- Carries the two wheels of one pair on a tank floor scanner, one on each side of an upright post.
- On it, from the middle outward: the post's foot, 14 mm thick with an 8 mm bore; on each side a spacer 7.5 mm long; then two ball bearings of 8 mm bore, 14 mm together. The stack is 57 mm long.
- Post, spacers and inner rings must be clamped into one solid stack, while the wheels turn freely.
- Beyond each outer bearing there are 4 mm to the wheel's face, in a 15 mm eye.
- Load: up to 200 N on a single wheel when its twin hangs over a weld groove, three times that in a jolt.
- Wheels must be replaceable on site.
- On the two front pairs, the battery cradle's side stands 2.5 mm from the inner wheel's face. Each post is held in its block by a clamp screw on the outer side, and leaves it downward.
- Wet, rusty floors; 160 pieces yearly.

To clamp the stack, the axle must be shorter than what sits on it. It is 56.2 mm long against 57, so a flanged screw in each end pulls on the inner rings and never bottoms on the axle. The M5 threads are 12 mm deep, and a low screw head stays inside the wheel's 4 mm eye.

At 7.98 mm, the shaft slips through 8 mm bearings by hand, so a wheel comes off once its end screw is out. On the front pairs the cradle covers the inner screw and leaves the inner wheel no way off. There the post's clamp screw comes out first, the scanner is lifted by some 50 mm, and the post drops out with both wheels on it.

A wheel's load acts 14.5 mm from the post's face. 200 N there bends the full section, 50 mm3, to 58 MPa; a jolt gives 174, still below 303 stainless steel's yield of about 240. The tapped holes end 13.7 mm from the middle, well outside that section.

It is turned from bar, with 0.3 mm chamfers, and passivated against rust. There are no shoulders, because the spacers set every position.

The part in FreeCAD (millimetres):

```python
"""Axle."""

import FreeCAD as App
import Part
from FreeCAD import Vector

PITCH = {3: 0.5, 4: 0.7, 5: 0.8, 6: 1.0, 8: 1.25}
SIDES = (-1, 1)
BEARING_W = 7
HUB_GAP = 10.5
SEAT_START = 4
STACK_END = HUB_GAP + SEAT_START + 2 * BEARING_W
AXLE_D, AXLE_L, AXLE_THREAD, AXLE_EDGE = 7.98, 2 * STACK_END - 0.8, 12, 0.3
Z = Vector(0, 0, 1)


def holes(shape, points, way, d, depth):
    return shape.cut([Part.makeCylinder(d / 2, depth, p, way) for p in points])


def tapped(shape, points, way, m, depth):
    """Blind threads, drilled three pitches deeper."""
    shape = holes(shape, points, way, m, depth)
    return holes(shape, points, way, m - PITCH[m], depth + 3 * PITCH[m])


axle = Part.makeCylinder(AXLE_D / 2, AXLE_L, Vector(0, 0, -AXLE_L / 2))
axle = axle.makeChamfer(AXLE_EDGE, [e for e in axle.Edges if isinstance(e.Curve, Part.Circle)])
for s in SIDES:
    axle = tapped(axle, [Vector(0, 0, s * AXLE_L / 2)], Z * -s, 5, AXLE_THREAD)

result = axle
Part.show(result)
```
